Background: two block magnets lie side by side in a plastic tray and pull through a window pane on a matching pair. This part lies on their backs and leads flux from one to the other. Datum: midway between the magnets, on their backs.

- Magnets: 40 × 30 × 6 mm, centres at X ±30, opposite poles up. It should reach over both.
- Recess in the tray: 100.6 × 30.6 mm. Ribs of the cover close it 2.5 mm above the magnets.
- Mass at most 50 g, as the tool is held in the hand.
- It must lie flat: an air gap costs pull.
- The magnets hold it; if the tool's halves snap together they pull with 290 N.
- Soapy water gets in, and rust would stain the window.
- 200,000 a year.

Mild steel DC01 carries flux well and blanks cheaply. The plate is 100 × 30 × 2.2 mm, to fill the recess once it is coated. As a full rectangle it would weigh 6.6 cm³ × 7.85 = 52 g, which is too much.

So steel stays only where it works. All the flux crosses the middle, and there the plate is 30 mm wide for a length of 30 mm, more than the 20 mm between the magnets. Toward each end less flux is left to collect, and the plate narrows to 8 mm. That brings it to 4.9 cm³, or 38 g. Its middle section, 66 mm², is saturated, so it returns only part of the flux, and 12% less than 2.5 mm steel would, which costs some pull; at 3 mm it would weigh 52 g, over the mass limit.

It is stamped against a pressure pad, which keeps it flat, then tumbled to take off the burr and coated with epoxy powder against the water. It has no holes, and its corners are rounded to 2 mm.

The coating sets the thickness of the steel. Powder adds 0.06 to 0.1 mm a face, and the sheet may be another 0.1 mm over. Steel of 2.5 mm would come out as much as 2.8 mm thick, and hold the cover up by 0.3 mm, as the ribs leave only 2.5 mm. At 2.2 mm the thickest plate is 2.2 + 0.1 + 0.2 = 2.5 mm, which just fits. A thinner one lies up to 0.3 mm clear of the ribs; the magnets hold it without them.

CAD program (build123d, mm):

```python
"""Backing plate."""

from build123d import *

MAGNET_L = 40
MAGNET_W = 30
MAGNET_PITCH = 60
PLATE_L, PLATE_W, PLATE_T, PLATE_R = MAGNET_PITCH + MAGNET_L, MAGNET_W, 2.2, 2  # the plate reaches over both magnets, and leaves 0.3 under the cover's ribs for its coating and the sheet's tolerance
PLATE_WAIST, PLATE_TIP = 30, 8  # it is full width between them, where all its flux crosses, and narrows toward its ends


def plate_corners():
    side = [(PLATE_L / 2, PLATE_TIP / 2), (PLATE_WAIST / 2, PLATE_W / 2), (-PLATE_WAIST / 2, PLATE_W / 2), (-PLATE_L / 2, PLATE_TIP / 2)]
    return side + [(-x, -y) for x, y in side]


with BuildPart() as plate:
    with BuildSketch() as blank:
        Polygon(plate_corners(), align=None)
        fillet(blank.vertices(), PLATE_R)
    extrude(amount=PLATE_T)

result = plate.part
```
